Disc springs under the nut of a 42 mm rod press on a plate of soft stainless steel, which yields at about 205 MPa, and something must keep them from digging in. The springs are 90 mm across and bear downwards with the edge of their bore, on a circle of 44 mm, with a steady 69 kN. The rod's hole in the plate is 45 mm, opening to 47 at the mouth, and the plate's edge is 45 mm from the rod's axis. Each electrolyzer stack has six such rods and stands indoors; at 50 stacks a year, that makes 300 parts.

The springs' bearing circle, 44 mm, is smaller than the mouth of the hole below it, 47 mm. Without a washer the springs would bear on the rim of the hole and dig into it, so this one has to bridge the gap as well as resist a sharp edge. It is turned from 42CrMo4 bar, hardened against that edge and zinc plated.

The bore is 42.4 mm. That clears the rod by 0.2 mm all round and still leaves 0.8 mm of flat inside the bearing circle.

At 6 mm thick, the shear across the gap is 69,000 / (π × 45.5 × 6), or 80 MPa. If the load spreads only at 45° through the washer, it reaches the plate on a ring from 47 to 56 mm. That is 728 mm² and 95 MPa, under half of what the plate stands.

The outside is 90 mm, like the springs, and ends level with the plate's edge. Its upper rim has a 1 mm chamfer.

The model, in CadQuery:

```python
"""Rod washer. Keeps the edge of the rod's springs off the soft press plate."""

import cadquery as cq

ROD_DISC_D = 90
ROD_WASHER_T, ROD_WASHER_CHAMFER = 6, 1
ROD_WASHER_BORE = 42.4

result = (
    cq.Workplane("XY")
    .circle(ROD_DISC_D / 2)
    .extrude(ROD_WASHER_T)
    .faces(">Z")
    .edges()
    .chamfer(ROD_WASHER_CHAMFER)
    .faces(">Z")
    .workplane()
    .hole(ROD_WASHER_BORE)
)
```
